Stacked 55 mm long on a servo motor's shaft, this sheet forms the iron under the magnets. The shaft's seat is 28.06 mm across, with one keyway 4.1 wide whose floor lies 13.1 mm from the axis. Sixteen magnets are bonded on in two rings of eight, one ring on each half of the stack. They are 19.4 mm wide with parallel sides, and their backs are curved to a 27 mm radius. To smooth the torque, the second ring must sit 7.5 degrees round from the first. Peak torque is 14.4 N m and top speed 3000 rpm. At 0.5 mm a sheet that makes 2.2 million a year.

The offset could come from two different sheets or a second keyway. I get it from one sheet, by turning half of them over. The tab that enters the keyway lies 3.75 degrees off the middle of a pole, so a turned sheet puts its poles 3.75 degrees to the other side, and the halves differ by 7.5.

It is stamped from 0.5 mm M400-50A with bonding varnish. The outside is 54 mm, to match the magnets' backs. Eight ribs, 1.2 wide and 0.8 high, place the magnets with about 0.08 mm to spare on each side, so no jig has to set the spacing.

The 28 mm bore is a press fit on the seat. The tab, 4 wide and 0.8 high, sets the angle and backs up the grip: at 14.4 N m, 110 tabs would share about 1,070 N, some 10 N each.

The model, in CadQuery:

```python
"""Rotor lamination."""

import cadquery as cq

SHEET = 0.5
POLES, SKEW = 8, 7.5
ROTOR_BORE, ROTOR_D, ROTOR_RIB = 28, 54, (1.2, 0.8)
ROTOR_TAB = (4, 0.8)  # half the skew off a pole: the rear half of the core is turned over

ribs = (
    cq.Workplane("XY")
    .polarArray(ROTOR_D / 2, 180 / POLES - SKEW / 2, 360, POLES)
    .rect(2 * ROTOR_RIB[1], ROTOR_RIB[0])
    .extrude(SHEET)
    .edges("|Z")
    .fillet(0.3)
)

tab = (
    cq.Workplane("XY")
    .center(ROTOR_BORE / 2, 0)
    .rect(2 * ROTOR_TAB[1], ROTOR_TAB[0])
    .extrude(SHEET)
    .edges("|Z")
    .fillet(0.2)
)

sheet = (
    cq.Workplane("XY")
    .circle(ROTOR_D / 2)
    .circle(ROTOR_BORE / 2)
    .extrude(SHEET)
    .union(ribs)
    .union(tab)
)

result = sheet
```
